Eight strong magnets sit round the steel centre pole of a lifting magnet. This part spaces them, and holds a small sensing coil near the pole's tip.
- Heights count up from the working face.
- Pole: 26.45 mm across, with a 31 mm collar whose underside is at 13.6 mm.
- Magnets: 37° arcs, 26.8 mm inside, 36.7 mm outside, 7.5 mm tall, from 6 mm up, evenly spaced. They are laid on from the side and repel each other.
- Sensing coil: 100 turns of 0.1 mm wire, below the magnets. Its two leads must get up past them.
- The surrounding steel mouth is 37 mm across. The pole has to be centred in it.
- Liquid resin is cast into the mouth from the face side, down to 2 mm, and must not run past.
- It must not conduct flux. The shop makes 400 a year without moulds.

With no mould allowed, the carrier is turned from PA6-GF30 rod, which is non-magnetic, and its pockets are milled.

- A band 36.9 mm across and 1.5 mm thick does two jobs at the mouth. With 0.1 mm of play it centres the pole, and it closes the gap as a floor for the resin.
- Above it a groove 1.3 mm wide, from 31 to 34 mm across, takes the sensing coil. It lies below the magnets, round the pole's tip.
- Eight ribs stand on the groove's upper flange. They are 1.6 mm wide; the gap between two magnets is 1.87 mm at its narrowest, so the magnets go in from the side and can't slide together.
- The ribs are 7.6 mm tall, 0.1 more than the magnets, so the collar stops on plastic and not on brittle magnets.
- They end at 34 mm, which leaves 1.5 mm to the mouth for the two leads.

CAD program (build123d, mm):

```python
"""Magnet carrier. Its ribs space the segments, its groove takes the pickup coil, and its band leads the core into the mouth.

z = 0 is the band's underside, 2 mm above the working face; z points up, away from that face.
"""

from build123d import *

EDGE, LEAD_IN = 0.5, 0.3  # chamfers: outer edges; mouths and small edges
FIT = 0.05
MOUTH_D = 37
POLE_D = 26.5
SEGMENTS = 8
SEGMENT_Z = 6
SEGMENT_H = 7.5
CARRIER_Z, BAND_D, BAND_H = 2, MOUTH_D - 2 * FIT, 1.5  # the carrier's band centres the pole and shuts the mouth
RIB_D, RIB_W, RIB_H = 34, 1.6, SEGMENT_H + 0.1
PICKUP_BORE, PICKUP_H = 31, 1.3
RIBS = PolarLocations(0, SEGMENTS).local_locations
UPWARD = (Align.CENTER, Align.CENTER, Align.MIN)
DOWNWARD = (Align.CENTER, Align.CENTER, Align.MAX)


def rims(builder, *circles):
    """The round edges about the z axis that are given as (diameter, z)."""
    return [e for e in builder.edges().filter_by(GeomType.CIRCLE) for d, z in circles
            if abs(e.radius - d / 2) < 1e-4 and (e.arc_center - Vector(0, 0, z)).length < 1e-4]


floor = SEGMENT_Z - CARRIER_Z
with BuildPart() as carrier:
    Cylinder(BAND_D / 2, BAND_H, align=UPWARD)
    Cylinder(PICKUP_BORE / 2, floor, align=UPWARD)
    with Locations((0, 0, floor)):
        Cylinder(RIB_D / 2, floor - BAND_H - PICKUP_H, align=DOWNWARD)
    chamfer(rims(carrier, (BAND_D, 0)), LEAD_IN)
    with BuildSketch(Plane.XY.offset(floor)):
        with Locations(RIBS):
            Rectangle(RIB_D, RIB_W, align=(Align.MIN, Align.CENTER))
        Circle(RIB_D / 2, mode=Mode.INTERSECT)
    extrude(amount=RIB_H)
    with Locations((0, 0, floor + RIB_H)):
        CounterSinkHole(POLE_D / 2, POLE_D / 2 + EDGE, counter_sink_angle=90)

result = carrier.part
```
